The arm unit of a trainer slides 50 mm and is then clamped by a hand lever. The lever's M8 stud crosses the machine, and this part is the nut at its far end. It sits on a zinc-plated steel wall, 3 mm thick, with a 14.3 mm wide slot that slides past it. Measured from the wall's outer face, the stud's end stands 4 mm outside, and a plastic cover leaves 4.9 mm of room. A fixed pad touches the wall's inner face, so nothing may stand out there. The lever takes 120 N at 78 mm and pulls with 6 kN. The nut can't be reached with a spanner, so it must not turn. It slides whenever the lever is eased. 1,500 a year.

This nut must hold itself against turning and let steel slide under it. I turn it from brass C360, which runs on zinc-plated steel without seizing, tap it M8 and mill two flats.

The flats are 13.96 mm apart on a 20 mm neck. They stand in the 14.3 mm slot, slide freely and stop the nut from turning. The neck is 2.7 mm long in the 3 mm wall, so the head always clamps the wall before the neck can touch the pad.

The head is 26 mm across and rests on both sides of the slot, on about 179 mm²: 6 kN gives 34 MPa. It is 4.5 mm thick, 0.4 mm short of the cover.

The thread runs through head and neck. The stud fills a little over 6 mm of it, which puts roughly 50 MPa of shear on the brass threads, far below what they strip at.

The part in build123d (millimetres):

```python
"""Clamp nut.

Z runs outward from the middle of the machine; the outer face of the wall, which belongs to the chassis, lies at Z = 50.
"""

import math
from build123d import *

PLATE = 3
SLIDE_W = 14
SLIDE_L = 20
SLIDE_PLAY = 0.04
SLIDE_HEAD = (26, 3)
CLAMP_NUT_T = 4.5
CHASSIS_Z = 47


def sin(angle):
    return math.sin(math.radians(angle))


def tan(angle):
    return math.tan(math.radians(angle))


def outline(points, plane=Plane.XY):
    """A closed outline. A third number rounds that corner, or chamfers it if negative."""
    corners = []
    for before, here, after in zip([points[-1], *points], points, [*points[1:], points[0]]):
        p, size = Vector(*here[:2]), here[2] if len(here) > 2 else 0
        back, on = (Vector(*before[:2]) - p).normalized(), (Vector(*after[:2]) - p).normalized()
        half = back.get_angle(on) / 2
        reach = size / tan(half) if size > 0 else -size
        crown = p + (back + on).normalized() * (size / sin(half) - size) if size > 0 else None
        corners.append((p + back * reach, crown, p + on * reach))
    with BuildSketch(plane) as sketch:
        with BuildLine():
            for (start, crown, end), following in zip(corners, [*corners[1:], corners[0]]):
                if crown is not None:
                    ThreePointArc(start, crown, end)
                elif start != end:
                    Line(start, end)
                Line(end, following[0])
        make_face()
    return sketch.sketch


def turned(profile):
    """Adds the body of revolution of a profile of (radius, z)."""
    revolve(outline(profile, Plane.XZ), Axis.Z)


def through(places, diameter, plane=Plane.XY):
    with Locations(plane), Locations(*places):
        Hole(diameter / 2, 400)


WALL_OUT = CHASSIS_Z + PLATE


def slide_block(start, neck, end):
    """A round head on a neck whose two flats run in a slot of the chassis."""
    with BuildPart() as part:
        turned([(0, start), (SLIDE_L / 2, start, -0.3), (SLIDE_L / 2, neck), (SLIDE_HEAD[0] / 2, neck), (SLIDE_HEAD[0] / 2, end, -0.3), (0, end)])
        with BuildSketch(Plane.XY.offset(start)):
            Circle(SLIDE_L)
            Rectangle(2 * SLIDE_L, SLIDE_W - SLIDE_PLAY, mode=Mode.SUBTRACT)
        extrude(amount=neck - start, mode=Mode.SUBTRACT)
    return part.part


CLAMP_NECK = CHASSIS_Z + 0.3

with BuildPart() as part:
    add(slide_block(CLAMP_NECK, WALL_OUT, WALL_OUT + CLAMP_NUT_T))
    through([(0, 0)], 8)

result = part.part
```
